The sheet-metal cover of a bench instrument needs support under its front edge, where a 0.5 mm seam separates it from the bezel. With x measured backward from the inner face of the upright front frame and z from the bench, the cover's edge is at x 14 and its underside at z 323.5, with 389 mm between its sides; a foam pad 10 mm wide and 3.5 mm thick, to be squeezed to 2.5 mm, goes between cover and support. The 8 mm frame ends at z 321 and has 4.5 mm holes at z 317, 40 and 120 mm to each side of the centre, and a hood lies below at z 312; the support must take a hand leaning on the cover with 100 N, and 600 are built a year.

The cover's edge hangs 14 mm behind the frame, so something must reach back under it. A straight bar does this: 25 mm deep, 374 mm long and 8 mm high, laser-cut from aluminium 6061 plate, drilled, tapped and anodised black.

Its top is at z 321, level with the frame, which leaves the 2.5 mm that the pad needs. Its underside clears the hood by 1 mm. It runs 11 mm past the cover's edge, so it carries the whole pad and also closes the seam from below.

Four M4 screws enter its front edge through the frame. The plate's 8 mm leaves 2 mm of metal above and below each thread, and 8 mm of each screw engages. A hand's 100 N acts 19.5 mm from the frame and tips the bar about its lower edge, 4 mm under the screws: 100 x 19.5 / 4 = 490 N, shared by the four.

The model, in FreeCAD:

```python
"""Top rail. x runs backward from the cover's front edge, 14 behind the frame's inner face; z is up from the bench."""

import FreeCAD as App
import Part
from FreeCAD import Vector

PLATE, FRAME_X = 8, -22
INSIDE = FRAME_X + PLATE
DECK_HALF = 187
FRAME_TOP = 321
RAIL_END = 11
BACK = Vector(1, 0, 0)
RAIL_SCREW = (4, 16)  # ISO4762 M4x16
RAIL_SCREW_HEADS = [Vector(FRAME_X, y, FRAME_TOP - PLATE / 2) for y in (-120, -40, 40, 120)]
PITCH = 0.7


def blind_tap(d, length, head):
    """A thread 2 deeper than the screw, on a core hole 2 deeper again."""
    thread = Part.makeCylinder(d / 2, length + 2, head, BACK)
    core = Part.makeCylinder((d - PITCH) / 2, length + 4, head, BACK)
    return thread.fuse(core)


# carries the cover's front edge, and laps its seam
rail = Part.makeBox(RAIL_END - INSIDE, 2 * DECK_HALF, PLATE, Vector(INSIDE, -DECK_HALF, FRAME_TOP - PLATE))
rail = rail.cut([blind_tap(*RAIL_SCREW, head) for head in RAIL_SCREW_HEADS])

result = rail.removeSplitter()
Part.show(result)
```
